- Joins the positive leads of a 44 V helicopter supply: two batteries feed in, two consumers draw out.
- Datum: the first of four M5 studs, which stand in a row 16 mm apart.
- At 0 and 16 mm the battery fuses feed in, at 32 mm a 30 A branch leaves, and at 48 mm the main feed leaves.
- Each stud has a steel nut below, 8 mm across flats. Fuse tabs or a contactor tab, 12 mm wide, lie on top and are clamped by a flange nut.
- In line with the row, 20 mm before the first stud, stands the negative terminal; 16 mm past the last stands a switched one. Both carry conductors 12 mm wide.
- Current: 85 A lasting, 160 A peak. Damp air, vibration.
- 60 a year.

At 160 A the joint faces matter as much as the section. The bar is 12 mm wide, the same as the tabs, so they bear on it fully. It is 2 mm thick, which gives 24 mm² between the holes: 3.5 A/mm² lasting and 6.7 at the peak.

From the second battery's stud to the main feed is 32 mm, about 23 µΩ. At 85 A that makes under 0.2 W, so the bar stays cool.

Its ends are rounded about the outer studs, and it is 60 mm long overall. That leaves 8 mm to the negative conductor and 4 mm to the switched one. A wider bar would eat into both gaps.

Copper is the obvious metal at this current. The flat shape with four 5.5 mm holes is laser-cut, then tumbled so that no burr holds the tabs apart. Tin plating keeps the contact faces from tarnishing in damp air.

The model, in FreeCAD:

```python
"""Plus bar. The first stud's axis, the brief's datum, is at x = -22, y = 15; the row runs along +x, and the underside lies on z = 0."""

import FreeCAD as App
import Part
from FreeCAD import Vector

CLEAR = {3: 3.4, 4: 4.5, 5: 5.5, 6: 6.6, 8: 8.5}
BAR_W = 12
BAR_T = 2
FUSE_PITCH = 30
KEEL_FUSE_X = -22
NOSE_FUSE_X = -6
BRANCH_FUSE_X = 10
FEED_X = 26
REAR_ROW = FUSE_PITCH / 2
FUSED_X = (KEEL_FUSE_X, NOSE_FUSE_X, BRANCH_FUSE_X)
PLUS_STUDS = [(x, REAR_ROW) for x in (*FUSED_X, FEED_X)]
holes = PLUS_STUDS

first = Vector(*holes[0], 0)
last = Vector(*holes[-1], 0)
along = Vector(BAR_W / 2, 0, 0)
across = Vector(0, BAR_W / 2, 0)
outline = Part.Wire([
    Part.LineSegment(first - across, last - across).toShape(),
    Part.Arc(last - across, last + along, last + across).toShape(),
    Part.LineSegment(last + across, first + across).toShape(),
    Part.Arc(first + across, first - along, first - across).toShape(),
])
bar = Part.Face(outline).extrude(Vector(0, 0, BAR_T))

drills = [Part.makeCylinder(CLEAR[5] / 2, BAR_T + 2, Vector(x, y, -1)) for x, y in holes]

result = bar.cut(drills)
Part.show(result)
```
